Background: a sheet-metal cage for a pluggable module ends just behind a switch's bezel. A frame round its mouth must give the bezel's conductive gasket a closed, flat metal face and carry current to the cage. 300,000 a year, at a low price.

Measured from the port's axis and the cage's front edge:
- Cage: 19.25 x 9.3 mm outside, 18.75 x 8.8 inside, outer corners R0.45. Squeezing the corners buckles it.
- Contact strips 0.05 thick lie over the middle of each wall's edge, in notches that leave them flush with it, and outside, where they have windows over the cage's. They must be kept from sliding off forward.
- Gasket face: 0.75 ahead of the edge. The gasket pushes backward.
- Windows in the cage, 2.2 wide, from 1.05 to 2.2 behind the edge: one in the middle of each side, two in the top at 4.35 either side. Nothing may pass through into the port.
- Room: 25 wide; 6.5 below the axis; 3 behind the edge, but below the cage only 2.2.
- No tool can enter the port during fitting.

A closed ring with a socket, a lip and snap features in one piece suits hot-chamber zinc casting, plated with copper, nickel and tin for contact. The body is 22 x 13.2 x 2, raised 0.4 from the axis to stay within the room below.

The socket takes the first 1.25 of the cage. The 0.75 lip ahead of it seats on the cage's corners and traps the strips. The socket's R0.85 corners centre the cage with about 0.05 of clearance, so they never squeeze it.

Four lugs on the back carry sloped barbs that snap into the windows when the frame is pushed on. With the frame centred, each barb reaches 0.165 into the 0.25 wall and stops 0.085 short of the port. The clearance at the corners lets the frame shift by 0.06 sideways or up and down: a barb stays 0.02 short of the port at full shift, and still holds by 0.10 at the opposite shift. A barb 0.06 longer would hold by more, but at full shift it would stand almost 0.04 inside the port, where nothing may be. With the lip seated, a barb has 0.2 to the window's front edge, so the gasket's push goes into the lip and not the barbs.

A recess through the lip at each barb lets the die form its holding face without slides. The outside has 1.5 degrees of draft.

CAD program (CadQuery, mm):

```python
"""Flange. Its back face lies at z = 0, about the port's axis."""

from math import radians, tan
import cadquery as cq

T = 0.25
PORT_W = 18.75
PORT_H = 8.8
FRONT_Z = 54.95
WALL_X = PORT_W / 2 + T
SPRING_T = 0.05
FINGER_PITCH = 2.9
FLANGE_W, FLANGE_H, FLANGE_T, FLANGE_R, FLANGE_UP, FLANGE_Z = 22, 13.2, 2, 1.5, 0.4, 53.7
SOCKET_PLAY, SOCKET_D, MOUTH_PLAY, MOUTH_R, DRAFT = 0.1, FRONT_Z - FLANGE_Z, 0.03, 0.5, 1.5
SOCKET_R = 0.85  # its corners centre it on the cage's folds, with play, as a squeeze there would buckle the roof
LUG_W, LUG_H, LUG_SLOPE, ROOF_LUGS = 2.5, 1.1, 15, (-1.5 * FINGER_PITCH, 1.5 * FINGER_PITCH)
LUG_IN, LUG_OUT = -0.32, WALL_X - T / 2 - FLANGE_W / 2  # from the middle of the cage's wall
BARB_W = 1.9
BARB_LAND = 0.15
BARB_TIP = 0.04  # past the wall's middle; short of the port even when the frame shifts by its play
SHUT_OFF = 4  # taper of a recess's ends
AT_ROOF = cq.Location((0, (PORT_H + T) / 2, 0), (0, 0, 1), 180)
AT_SIDES = [cq.Location((side * (PORT_W + T) / 2, 0, 0), (0, 0, 1), side * 90) for side in (1, -1)]
AT_LUGS = AT_SIDES + [AT_ROOF * cq.Location((x, 0, 0)) for x in ROOF_LUGS]


def patch(plane, u0, u1, v0, v1):
    """A rectangle between two pairs of sizes, on the given workplane."""
    return plane.moveTo((u0 + u1) / 2, (v0 + v1) / 2).rect(abs(u1 - u0), abs(v1 - v0))


def rounded(width, height, radius):
    """A sketch of a rectangle with rounded corners."""
    return cq.Sketch().rect(width, height).vertices().fillet(radius)


def socket():
    """The room in the flange's back that takes the cage and its springs."""
    flare = SOCKET_D * tan(radians(2 * DRAFT))
    grow = 2 * (T + SPRING_T + SOCKET_PLAY + flare)
    return (
        cq.Workplane("XY")
        .placeSketch(rounded(PORT_W + grow, PORT_H + grow, SOCKET_R + flare))
        .extrude(SOCKET_D, taper=2 * DRAFT)
    )


def recess():
    """A recess in the lip, through which the die reaches a barb's holding face."""
    flare = FLANGE_T * tan(radians(SHUT_OFF))
    way = patch(cq.Workplane("XY"), flare - LUG_W / 2, LUG_W / 2 - flare, LUG_IN, LUG_IN + LUG_W)
    return patch(
        way.workplane(offset=FLANGE_T),
        -LUG_W / 2,
        LUG_W / 2,
        LUG_IN - FLANGE_T * tan(radians(DRAFT)),
        LUG_IN + LUG_W + flare,
    ).loft()


def lug():
    """A lug on the flange's back, with its barb."""
    lean, half = LUG_H * tan(radians(DRAFT)), LUG_W / 2 - LUG_H * tan(radians(LUG_SLOPE))
    post = patch(cq.Workplane("XY"), -LUG_W / 2, LUG_W / 2, LUG_OUT, LUG_IN)
    post = patch(post.workplane(offset=-LUG_H), -half, half, LUG_OUT + lean, LUG_IN - lean).loft()
    barb = (
        cq.Workplane("YZ")
        .polyline([(LUG_IN - lean, -LUG_H), (BARB_TIP, -BARB_LAND), (BARB_TIP, 0), (LUG_IN - lean, 0)])
        .close()
        .extrude(BARB_W / 2, both=True)
    )
    return post.union(barb)


mouth = (
    cq.Workplane("XY", origin=(0, 0, SOCKET_D))
    .placeSketch(rounded(PORT_W + 2 * MOUTH_PLAY, PORT_H + 2 * MOUTH_PLAY, MOUTH_R))
    .extrude(FLANGE_T - SOCKET_D, taper=-2 * DRAFT)
)
flange = (
    cq.Workplane("XY", origin=(0, FLANGE_UP, 0))
    .placeSketch(rounded(FLANGE_W, FLANGE_H, FLANGE_R))
    .extrude(FLANGE_T, taper=DRAFT)
    .cut(socket())
    .cut(mouth)
)
for place in AT_LUGS:
    flange = flange.cut(cq.Workplane(obj=recess().val().moved(place)))
    flange = flange.union(cq.Workplane(obj=lug().val().moved(place)))

result = flange
```
